An electrical cabinet on a tow tractor is a folded sheet channel, open at both ends, and this part closes its rear end. Seen from behind, with the datum at the cabinet's foot and its inboard wall, the channel is 123.5 mm wide and 360 mm high outside, with outside bends of R3. Its outboard side is open too, between a 22 mm lip at the top and one at the foot, and a screwed-on door covers it. The end carries three sockets with 22 mm threaded barrels: charging (face 32 mm across), tow motor and coupling signals (28 mm each). They reach 42 mm inside, where contactors fill the first 61 mm from the inboard wall and rail modules begin 210 mm up. Outside, a coupling arm lies in front of the lowest 40 mm. The charging plug is pushed in and pulled out by hand daily; 120 ends a year.

The end has to close the channel and keep it square, so it is a flat plate in the shell's own steel: 1.5 mm DC01, laser-cut, welded to the channel's three walls and two lips. Its outline is the channel's, 123.5 × 360 mm, with R3 corners that follow the bends.

Between the lips the outboard edge is free for 316 mm, so a push on the charging plug bends the end from the inboard wall. A firm 100 N, 77 mm out, spreads over some 186 mm of that wall: 6 × 7,700 / (186 × 1.5²) = 110 MPa, against a yield of at least 140 MPa for DC01. The end holds, but gives by about 2 mm at the socket.

The sockets get the usual 22.5 mm holes for 22 mm controls. They sit 77 and 87 mm from the inboard wall, so their barrels pass in front of the contactors.

The tow socket is 68 mm up, and its face clears the arm by 14 mm. The coupling socket is at 156 mm. The charge socket is at 196 mm, just under the rail modules. These two centres are 41 mm apart, which leaves 11 mm between their faces.

The part in CadQuery (millimetres):

```python
"""Cabinet back.

y runs outboard from the tractor's middle and z up from the ground: the inboard wall lies at y = 285, the cabinet's foot at z = 440.
The outer face is at x = 0, and +x points into the cabinet.
"""

import cadquery as cq

BEND_R = {1.5: 1.5, 2: 2, 3: 3, 4: 4, 5: 5, 8: 10}  # inside radius by sheet thickness
PANEL_HOLE = 22.5
DECK_Z = 440
CAB_Y = (285, 410)
CAB_H = 360
CAB_T = 1.5
CAB_TOP = DECK_Z + CAB_H
CHARGE_AT, TOW_SOCKET_AT, COUPLING_AT = (362, 636), (372, 508), (372, 596)


def cabinet_end(controls):
    """Welded to the shell's three walls and two lips; its outboard edge is free between the lips."""
    width = CAB_Y[1] - CAB_T - CAB_Y[0]
    wall = (
        cq.Workplane("XY")
        .box(CAB_T, width, CAB_H, centered=False)
        .translate((0, CAB_Y[0], DECK_Z))
        .edges("|X")
        .fillet(BEND_R[CAB_T] + CAB_T)
    )
    holes = cq.Workplane("YZ").pushPoints(controls).circle(PANEL_HOLE / 2).extrude(CAB_T)
    return wall.cut(holes)


def make_cabinet_back():
    return cabinet_end([CHARGE_AT, TOW_SOCKET_AT, COUPLING_AT])


result = make_cabinet_back()
```
